Someone who rides standing on a tow tractor leans back against this pad. It is fixed to a steel plate, 380 × 200 mm; take the centre of the plate's front face as datum.

Two posts stand beside it, their inner faces 305 mm from the datum. About a metre higher, at head height, a steel crossbar joins them, and its face is 40 mm in front of the datum. The pad must hold the rider's back forward of that bar. When the tractor pulls away hard without a train, at 3.4 m/s², a 100 kg rider presses on it with 340 N. Clothing rubs on it every day and it is wiped clean. The plate's edges must not be felt. Yearly need: 400.

Soft inside and wipeable outside points to integral-skin foam, which forms its own tough skin in the mould. A sewn cover would add seams that wear and hold dirt. The foam is poured into a simple two-part mould and later glued to the plate.

It is 64 mm thick, so an unloaded pad stands 24 mm in front of the crossbar. How much of that the foam gives up under a leaning rider depends on its hardness, which has to be tried.

Even a hard pad does not keep a tall rider's head off the bar. It holds him at the hips, about 0.9 m over the mat he stands on, and the bar is about a metre higher: 24 mm in a metre is a backward lean of only 1.4°. So the crossbar's designer is asked to glue a foam pad of its own, 600 × 120 mm and 20 mm thick, to the bar's front face, which is 610 × 120 mm. That pad stops 5 mm short of each post, clear of the welds, and sits 10 mm low, so that it also covers the bar's lower edge. Its front lies 24 − 20 = 4 mm behind the unloaded backrest's, so the backrest can keep its 64 mm and still meets the rider first. The tractor must not carry riders until the crossbar's pad is on.

At 410 × 230 mm it overlaps the plate by 15 mm all round, so nobody meets a steel edge. It ends 100 mm short of the posts. The front edge is rounded by 26 mm and the corners by 40 mm, for comfort and so that the skin forms without thin spots. The sides taper by 4° to release from the mould.

CAD program (FreeCAD, mm):

```python
"""Backrest, drawn lying on its back: the origin is the datum, z points toward the rider and y is up on the tractor."""

import math

import FreeCAD as App
import Part
from FreeCAD import Vector

BACKREST = (410, 230, 64)


def tapered_pad(w, h, height, taper):
    """A centred block on z = 0 whose four sides lean inward by taper degrees."""
    inset = height * math.tan(math.radians(taper))
    x, y = w / 2, h / 2
    # makeWedge narrows along y, so stand it up along z
    wedge = Part.makeWedge(
        -x, 0, -y, -y + inset, -x + inset,
        x, height, y, y - inset, x - inset,
    )
    return wedge.rotated(Vector(0, 0, 0), Vector(1, 0, 0), 90)


w, h, t = BACKREST
part = tapered_pad(w, h, t, taper=4)

corners = [e for e in part.Edges if e.BoundBox.ZLength > t / 2]
part = part.makeFillet(40, corners)

rim = [e for e in part.Edges if e.CenterOfMass.z > t - 0.01]
part = part.makeFillet(26, rim)

result = part
Part.show(result)
```
